Each removable arm of a drone plugs into a sleeve that is bonded into a frame post, 600 a year, and carries 128 N of rotor thrust 500 mm outboard of the joint face. Measured inward from that face, the arm's Ø47.85 spigot reaches 72 mm deep and bears at 1 to 13 and 66 to 69 mm, a 3 mm connector plate of Ø47.9 has its outer side at 93.4 mm and is clocked by a Ø2 dowel, and the post's walls, 6° off square, have bores of 49.8 mm at about 124 mm and 49.4 mm at about 176 mm. An M4 lock screw comes down through the top at 170 mm, and a collar with a 4.9 mm wide, 4 mm long key is bonded round the mouth, which starts 1.3 mm behind the face.

Two post bores of different size let the tail pass the outer wall freely, so glue is not wiped off on the way in. I turn the sleeve to Ø49.6 and Ø49.2, which leaves 0.2 mm on diameter for anodising and glue. A 3 mm cone and a chamfered end lead it in.

It starts as 50 × 47 drawn tube in 6061-T6. The mouth is bored to 48 mm for the spigot, down to a ledge at 96.4 mm that seats the connector plate. This leaves 0.8 mm of wall at the mouth and 1.3 mm at the outer post wall, where bending peaks: 128 N × 0.624 m = 80 N·m, or 34 MPa. At the ledge the thinner wall sees 52 MPa. Even three times that at the edge of the dowel hole stays below the yield of 276.

Key notch, dowel hole and lock-screw slot all lie along the top, so one milling set-up cuts them.

CAD program (build123d, mm):

```python
"""Socket: the sleeve that an arm plugs into, bonded through the frame post and pegged by the lock screw. A cone leads each of its two turned seats into the post.
z = 0 is the joint face and z runs outboard, so depths behind the face are negative."""

import math
from build123d import *

WHEELBASE = 1620
DIHEDRAL = 6
HUB_Z = 85
ARM_LENGTH = 500
SIN, COS = math.sin(math.radians(DIHEDRAL)), math.cos(math.radians(DIHEDRAL))
ROOT_R = WHEELBASE / 2 + HUB_Z * SIN - ARM_LENGTH * COS
PORT_R = (150, 195)
ROOT_GAP = 1.3
SOCKET_D, SOCKET_BORE, SOCKET_WAIST_BORE, SOCKET_END, SOCKET_STEP, SOCKET_CONE = 49.6, 48, 47, -182, -131, 3  # turned from tube 50 x 47
TAIL_D = 49.2
TAIL_BORE = 47.6
TAIL_NOSE = 0.4
SPIGOT_END = -72
NOTCH_W = 5
KEY_DEPTH = 1.5
MATED = 21.4
CONNECTOR_PLATE_T = 3
SOCKET_PANEL = SPIGOT_END - MATED
DOWEL_HOLE = 2.05
LOCK_SLOT = (4.1, 0.5)
SOCKET_LEDGE = SOCKET_PANEL - CONNECTOR_PLATE_T
LOCK_Z = (PORT_R[0] - ROOT_R + (TAIL_D + TAIL_BORE) / 4 * SIN) / COS
ALONG = Rot(0, 90, 0)  # lays a round piece's z along x
TOP = (Align.CENTER, Align.CENTER, Align.MAX)


def turned(*points):
    """A round solid about z through (radius, z) points."""
    with BuildPart() as part:
        with BuildSketch(Plane.XZ):
            with BuildLine():
                Polyline(*points, close=True)
            make_face()
        revolve(axis=Axis.Z)
    return part.part


def notch(z, run, floor, width=NOTCH_W):
    """A round-ended slot in the top of a sleeve, which is its -x side: from the centre of its end at z it runs out along the axis."""
    with BuildPart() as part:
        with BuildSketch(Plane.YZ.offset(-floor)):
            with Locations((0, z + run / 2)):
                SlotCenterToCenter(abs(run), width, rotation=90)
        extrude(amount=floor - SOCKET_D / 2 - 1)
    return part.part


r, bore, waist, tail, mouth, shank = SOCKET_D / 2, SOCKET_BORE / 2, SOCKET_WAIST_BORE / 2, TAIL_D / 2, -ROOT_GAP, SOCKET_STEP - SOCKET_CONE
with BuildPart() as part:
    add(turned((TAIL_BORE / 2, SOCKET_END), (tail - TAIL_NOSE, SOCKET_END), (tail, SOCKET_END + 2), (tail, shank), (r, SOCKET_STEP), (r, mouth), (bore + 0.3, mouth), (bore, mouth - 1),
               (bore, SOCKET_LEDGE), (waist, SOCKET_LEDGE), (waist, SOCKET_STEP), (TAIL_BORE / 2, shank)))
    add(notch(mouth - KEY_DEPTH, NOTCH_W, waist - 1), mode=Mode.SUBTRACT)
    add(notch(LOCK_Z - LOCK_SLOT[1] / 2, LOCK_SLOT[1], waist - 1, LOCK_SLOT[0]), mode=Mode.SUBTRACT)
    with Locations(Pos(0, 0, SOCKET_LEDGE + CONNECTOR_PLATE_T / 2) * ALONG):
        Cylinder(DOWEL_HOLE / 2, SOCKET_D, align=TOP, mode=Mode.SUBTRACT)

result = part.part
```
